- The cover over the back of a robot hand and wrist; it comes off whenever the hand is serviced.
- Datum: wrist face and axis, X to the thumb, Y up, depth measured backward from the hand's mid-plane.
- It meets the palm cover at depth 0. That cover carries a lip 1.2 mm high, 0.95 to 1.75 mm in from the outside, at heights 14–39 and 81–113.
- It stands on the wrist ring at height 8, round the ring's 50.2 mm spigot, which rises to 11, and ends at the knuckles, about 136 up.
- Frame: M2 threads at (±36.3, 120) and (±35.3, 76), faces at depth 2.
- Four finger drives reach depth 14.8.
- A GX12 panel socket (12 mm thread, 15 mm flange) faces backward at height 28.5, its flange seated at depth 19.5.
- Indoor use, knocks in handling. 1,000 a year.

This is a thin, doubly curved cover that takes knocks and comes off often. PC-ABS is tough, and moulding gives the curves, bosses and joint in one piece. Everything draws straight backward from the mid-plane, so the mould needs no slides.

The wall is 1.8 mm. Over the two middle drives the outside lies at 17.5 mm, so the inside at 15.7 mm clears them by 0.9 mm.

Four hollow bosses reach down to the frame. The screw heads sit deep inside them, 4.5 mm behind the mid-plane, on 2.5 mm of plastic. A short M2 × 8 then still has 5.5 mm to reach into the frame.

A stepped edge takes the palm cover's lip, with 0.1 mm between them on its outer side. The socket sits in a conical dish with a flat floor 1.8 mm thick and a 12.2 mm hole. A fine groove crosses the back at height 54, and shallow hollows run between the knuckles; they thin the wall to about 1 mm at the top edge.

CAD program (build123d, mm):

```python
"""Back shell. Z points out of the palm, so a depth of 2 lies at z = -2."""

import math
from bisect import bisect
from functools import cache
from itertools import accumulate
from build123d import *

M2_CLEAR = 2.2
HEAD_ROOM = 4.2  # round an ISO 4762 M2 head
DRAFT = 1.5
CORE_DRAFT = 0.6
FINGERS = [("little", -29, 135.9, -6, "short"), ("ring", -9.7, 137, -3, "medium"),
           ("middle", 9.6, 137.3, 0, "long"), ("index", 28.9, 136.8, 2.5, "medium")]
SHELL_SKIN = [(5, 27.6, 27.6, 27.6, 2, 2), (16, 27.7, 27.7, 27.6, 2, 2), (25, 27, 26.8, 25.6, 2, 2.1), (34, 26, 24.8, 21, 2.1, 2.5),
              (41, 26.9, 23, 17.2, 2.3, 3.2), (45, 30.5, 22.7, 15.8, 2.8, 5.4), (49, 34.5, 23.2, 16.6, 4, 7), (56, 37.5, 24, 17.5, 8, 8),
              (70, 39.3, 24.3, 17.5, 8.4, 9), (79, 39.9, 23.2, 17.5, 8.4, 9.5), (88, 40.4, 17.8, 17.5, 8.6, 11), (97, 40.7, 13.9, 17.5, 9, 12),
              (110, 41.1, 13.1, 17.3, 11, 13), (124, 41.1, 13.1, 16.6, 12, 16), (132, 40.6, 12.6, 15.9, 12, 20), (141, 39.6, 11.8, 15.1, 12, 22)]
SHELL_WALL, SHELL_FOOT = 1.8, 8.05
SEAM = (54, 0.7, 0.3)  # across the back of the hand: height, width and depth
BACK_RIM = [(42, 130.5, 1), (35.5, 133.5, 4), (29, 138.2, 9), (19.3, 136, 9), (9.6, 138.6, 14), (0, 136.2, 9), (-9.7, 138.3, 14), (-19.4, 135.4, 9), (-29, 137.3, 9),
            (-35.5, 132.6, 4), (-42, 129.6, 1)]
VALLEY = (6.3, 0.8, 22, 2.7)  # the hollows between the knuckles: half width, depth, length, rise
SHELL_SCREWS, SHELL_SEAT, SHELL_BOSS_R = [(36.3, 120), (-36.3, 120), (35.3, 76), (-35.3, 76)], 4.5, 3.2
LIP, LIP_H, LIP_RUNS = (0.95, 1.75), 1.2, [(14, 39), (81, 113)]
SOCKET_HEIGHT = 28.5
SOCKET_FLOOR = 19.5
SOCKET_HOLE = 12.2
DISH_HEIGHT, SOCKET_DISH = 31.5, 23
FRAME_RAIL = -2


def turned(p, degrees):
    c, s = math.cos(math.radians(degrees)), math.sin(math.radians(degrees))
    return p[0] * c - p[1] * s, p[0] * s + p[1] * c


def plus(a, b):
    return a[0] + b[0], a[1] + b[1]


def heading(a, b):
    return math.degrees(math.atan2(b[1] - a[1], b[0] - a[0]))


def pulleys(corners):
    """The circles (x, y, r) that round the corners of an outline, anticlockwise; r is negative in a hollow corner."""
    if sum(a[0] * b[1] - b[0] * a[1] for a, b in zip(corners, corners[1:] + corners[:1])) < 0:
        corners = corners[::-1]
    count = len(corners)
    ways = [heading(corners[k - 1], corners[k]) for k in range(count)]
    turns = [(ways[(k + 1) % count] - ways[k] + 180) % 360 - 180 for k in range(count)]
    runs = [c[2] * math.tan(math.radians(abs(t)) / 2) for c, t in zip(corners, turns)]
    fits = [min(1, (math.dist(corners[k - 1][:2], corners[k][:2]) - 0.1) / (runs[k - 1] + runs[k])) for k in range(count)]
    circles = []
    for k, corner in enumerate(corners):
        fit = min(fits[k], fits[(k + 1) % count])
        r = math.copysign(corner[2] * fit, turns[k])
        circles.append((*plus(corner, turned((-runs[k] * fit, r), ways[k])), r))
    return circles


def belt(circles, inset=0, z=0):
    """The closed line of straights and arcs that runs round the circles."""
    circles = [(x, y, r - inset) for x, y, r in circles]
    ways = [heading(a, b) - math.degrees(math.asin((b[2] - a[2]) / math.dist(a[:2], b[:2]))) for a, b in zip(circles, circles[1:] + circles[:1])]
    touch = lambda c, way: (*plus(c, turned((0, -c[2]), way)), z)
    edges = []
    for k, circle in enumerate(circles):
        sweep = (ways[k] - ways[k - 1]) % 360 - 360 * (circle[2] < 0)
        edges.append(Edge.make_three_point_arc(*(touch(circle, ways[k - 1] + sweep * f) for f in (0, 0.5, 1))))
        edges.append(Edge.make_line(touch(circle, ways[k]), touch(circles[(k + 1) % len(circles)], ways[k])))
    return Wire(edges)


def oblong(x0, x1, y0, y1, r):
    return [(x0, y0, r), (x1, y0, r), (x1, y1, r), (x0, y1, r)]


def drafted(circles, z0, z1, draft=DRAFT):
    """A prism that narrows from z0 to z1; a negative draft widens it."""
    return Solid.make_loft([belt(circles, 0, z0), belt(circles, abs(z1 - z0) * math.tan(math.radians(draft)), z1)], ruled=True)


def post(at, r, z0, z1, draft=DRAFT):
    """A boss or core pin of radius r at z0."""
    return Solid.make_cone(r, r - abs(z1 - z0) * math.tan(math.radians(draft)), abs(z1 - z0), Plane((*at, z0), z_dir=(0, 0, z1 - z0)))


def section(row, slope, side, squareness, mid):
    x, y0, y1, below, above, n_below, n_above = row
    y, half, edges, spans = (y0 + y1) / 2, (y1 - y0) / 2, [], 16
    for high, n in ((above - mid, n_above), (-below - mid, n_below)):
        lean, m = min(slope * abs(high), 0.6 * half), 2 + squareness * (n - 2)
        turns = [k * math.pi / 600 for k in range(601)]
        rise = [math.sin(t) ** (2 / m) if 0 < k < 600 else 0 for k, t in enumerate(turns)]
        wide = [math.copysign(abs(math.cos(t)) ** (2 / n), math.cos(t)) if k != 300 else 0 for k, t in enumerate(turns)]
        fine = [(x, y + (half - lean * r) * w, mid + high * r) for w, r in zip(wide, rise)]
        run = [0, *accumulate(map(math.dist, fine, fine[1:]))]
        spots = [(bisect(run, s := run[-1] * k / spans) - 1, s) for k in range(1, spans)]
        inner = [Vector(fine[i]) + (Vector(fine[i + 1]) - fine[i]) * ((s - run[i]) / (run[i + 1] - run[i])) for i, s in spots]
        points = [Vector(fine[0]), *inner, Vector(fine[-1])]
        ways = [Vector(0, -lean, way * high).normalized() * (run[-1] / spans) for way in (1, -1)]
        edges.append(Edge.make_spline(points, ways, parameters=list(range(spans + 1)), scale=False))
    return Wire([edges[side < 0], Edge.make_line((x, y0, mid), (x, y1, mid))] if side else edges)


def even(rows, count):
    """Rows at even steps, on curves that pass through the given ones and never overshoot them."""
    steps = [math.hypot(b[0] - a[0], max(abs(v - u) for u, v in zip(a[1:5], b[1:5]))) for a, b in zip(rows, rows[1:])]
    rates = [[(v - u) / h for u, v in zip(a, b)] for a, b, h in zip(rows, rows[1:], steps)]
    slopes = [rates[0], *([2 * p * q / (p + q) if p * q > 0 else 0 for p, q in zip(a, b)] for a, b in zip(rates, rates[1:])), rates[-1]]
    out = []
    for i in range(count):
        s, k = i * sum(steps) / (count - 1), 0
        while k < len(steps) - 1 and s > steps[k]:
            s, k = s - steps[k], k + 1
        t, h = s / steps[k], steps[k]
        out.append([(1 + 2 * t) * (1 - t) ** 2 * a + t * (1 - t) ** 2 * h * p + t * t * (3 - 2 * t) * b + t * t * (t - 1) * h * q
                    for a, b, p, q in zip(rows[k], rows[k + 1], slopes[k], slopes[k + 1])])
    return out


def stations(rows, wall, count):
    """Even rows, moved in by a wall."""
    rows = even([r if len(r) == 7 else (*r[:4], r[3], r[4], r[4]) for r in rows], count)
    near = [(rows[max(k - 1, 0)], rows[min(k + 1, count - 1)]) for k in range(count)]
    thick = lambda k, i: wall * math.hypot(1, (near[k][1][i] - near[k][0][i]) / (near[k][1][0] - near[k][0][0]))
    return [(r[0], r[1] + thick(k, 1), *(r[i] - thick(k, i) for i in (2, 3, 4)), *r[5:]) for k, r in enumerate(rows)]


def body(rows, wall=0, side=0, squareness=0.6, count=14, at=Plane.XY):
    """A smooth solid along X, with draft from z = 0. With a wall: what lies that far inside. side 1 or -1: one half; a room reaches 1 past the parting."""
    mid = -side * (wall > 0)
    return Solid.make_loft([at * section(r, math.tan(math.radians(DRAFT)), side, squareness, mid) for r in stations(rows, wall, count)])


def cut(*solids):
    add(list(solids), mode=Mode.SUBTRACT, clean=False)


def join(*solids):
    add(list(solids), clean=False)


def trim(solid):
    add(solid, mode=Mode.INTERSECT, clean=False)


UPRIGHT = Plane((0, 0, 0), (0, 1, 0), (0, 0, -1))


def between_fingers(height):
    """Where the gaps between the four fingers' centre lines lie at a height."""
    xs = [x + (height - z) * math.tan(math.radians(fan)) for _, x, z, fan, _ in FINGERS]
    return [(a + b) / 2 for a, b in zip(xs, xs[1:])]


SHELL_ROWS = [(z, -a, a, *rest) for z, a, *rest in SHELL_SKIN]
SHELL_STEPS = 36


@cache
def shell_body(side, wall=0):
    """The back (1) or palm (-1) half of palm and wrist."""
    return body(SHELL_ROWS, wall, side, squareness=0.07, count=SHELL_STEPS, at=UPRIGHT)


def below(rim, drop=0, foot=SHELL_FOOT, wide=46):
    return pulleys([(-wide, foot, 3), (wide, foot, 3), (wide, 120, 3), *[(x, y - drop, r) for x, y, r in rim], (-wide, 120, 3)])


def lips(outer, inner, z0, z1, more=0):
    """Strips that follow the wall along the seam."""
    rows, strips = stations(SHELL_ROWS, 0, 200), []
    for low, high in LIP_RUNS:
        run = [(r[2], r[0]) for r in rows if low - more <= r[0] <= high + more]
        run = run[:-3:5] + run[-1:]
        for side in (1, -1):
            a, b = (Edge.make_spline([Vector(side * (x - inset), y, z0) for x, y in run]) for inset in (outer, inner))
            strips.append(Solid.extrude(Face(Wire([a, b, Edge.make_line(a @ 0, b @ 0), Edge.make_line(a @ 1, b @ 1)])), (0, 0, z1 - z0)))
    return strips


@cache
def back_solid():
    half, depth, length, rise = VALLEY
    top, back = SHELL_SKIN[-1][0], SHELL_SKIN[-1][3]
    r = (half * half + depth * depth) / (2 * depth)
    with BuildPart() as part:
        join(shell_body(1))
        trim(drafted(below(BACK_RIM), 1, -30, CORE_DRAFT))
        for x in between_fingers(top - length / 2):
            cut(Solid.make_cylinder(r, 2 * length, Plane((x, top, -(back - depth + r)), z_dir=(0, -length, -rise))))
        height, width, depth = SEAM
        cut(drafted(pulleys(oblong(-50, 50, height - width / 2, height + width / 2, 0.1)), 1, -30, -0.1) - shell_body(1, depth))
        cut(post((0, DISH_HEIGHT), SOCKET_DISH / 2, -SOCKET_FLOOR, -30, -12), post((0, SOCKET_HEIGHT), SOCKET_HOLE / 2, -SOCKET_FLOOR + SHELL_WALL + 1, -30, -1))
        cut(*[post(at, HEAD_ROOM / 2, -SHELL_SEAT, -20, -1) for at in SHELL_SCREWS])
    return part.part


@cache
def back_room():
    with BuildPart() as room:
        join(shell_body(1, SHELL_WALL))
        join(*lips(LIP[0] - 0.1, SHELL_WALL + 0.8, 0.8, -LIP_H - 0.2, 1))
        trim(drafted(pulleys(oblong(-50, 50, 5.5, 140.8, 3)), 2, -30, 3))
        cut(post((0, DISH_HEIGHT), SOCKET_DISH / 2 + 1.4, -SOCKET_FLOOR + SHELL_WALL, -30, -12))
        cut(*[post(at, SHELL_BOSS_R, FRAME_RAIL, -20, -1) for at in SHELL_SCREWS])
        join(*[post(at, M2_CLEAR / 2 + 0.1, FRAME_RAIL + 0.5, -SHELL_SEAT, 1) for at in SHELL_SCREWS])
        join(post((0, SOCKET_HEIGHT), SOCKET_HOLE / 2, -SOCKET_FLOOR + SHELL_WALL + 1, -SOCKET_FLOOR + SHELL_WALL, -1))
    return room.part


with BuildPart() as part:
    join(back_solid())
    cut(back_room())

result = part.part
```
